A 60 mm servo motor stands on an 8 mm aluminium plate and slides 3 mm either way in slots, to tension a belt. Its four M5 screws come through the slots into a closed belt room, where no spanner reaches. Each pair of screws needs something to screw into that slides along with it.

Datum: motor axis, x along the slide.
- Screws of one pair: x = ±24.75, y = 24.75, reaching 9 mm below the plate.
- Room below the plate: 10.5 mm, down to the belt.
- Sideways: from y = 12.5, at the pulley's hub, to the wall at y = 33. The pulley's flange, 8.5 mm below the plate, reaches out to y = 18.
- Lengthwise: from x = −39 to x = 35, with corners of radius 8.5 at the wall end.
- Belt pull on the motor: 240 N peak.
- 1,200 a year.

One bar with two threads does the job of two loose nuts, and the second screw keeps it from turning. It is laser cut from 8 mm S235, tapped M5 at 49.5 centres, tumbled and zinc plated. Steel suits threads that are slackened at each tensioning, and 8 mm gives them 1.6 diameters. It also leaves 2.5 mm above the belt.

The bar is 60 × 10. With the motor slid fully out, its end stands 33 from the motor's mid-position, 2 short of the wall. The ends are full half-rounds. A square corner would come within about 0.1 mm of the room's rounded corner, while the round end clears it by 2. Across, the bar lies between 19.75 and 29.75 from the motor's axis, clear of hub and wall, and 1.75 outside the pulley's flange.

The model, in build123d:

```python
"""Nut bar, drawn about its own middle, which lies 24.75 from the motor's axis; z = 0 is its underside."""

import math
from build123d import *

def polar(radius, angle):
    return radius * math.cos(math.radians(angle)), radius * math.sin(math.radians(angle))


def circle_of(radius, count, start=0):
    return [polar(radius, start + k * 360 / count) for k in range(count)]


MOTOR_HOLES = circle_of(35, 4, 45)  # 60 mm servo flange
BAR_L, BAR_W, BAR_T = 60, 10, 8


def discs(spots, diameter, plane=Plane.XY):
    with BuildSketch(plane) as sketch:
        with Locations(*spots):
            Circle(diameter / 2)
    return sketch.sketch


with BuildPart() as bar:
    with BuildSketch():
        SlotOverall(BAR_L, BAR_W)
    extrude(amount=BAR_T)
    extrude(discs([(x, 0) for x, y in MOTOR_HOLES[:2]], 5), BAR_T, mode=Mode.SUBTRACT)

result = bar.part
```
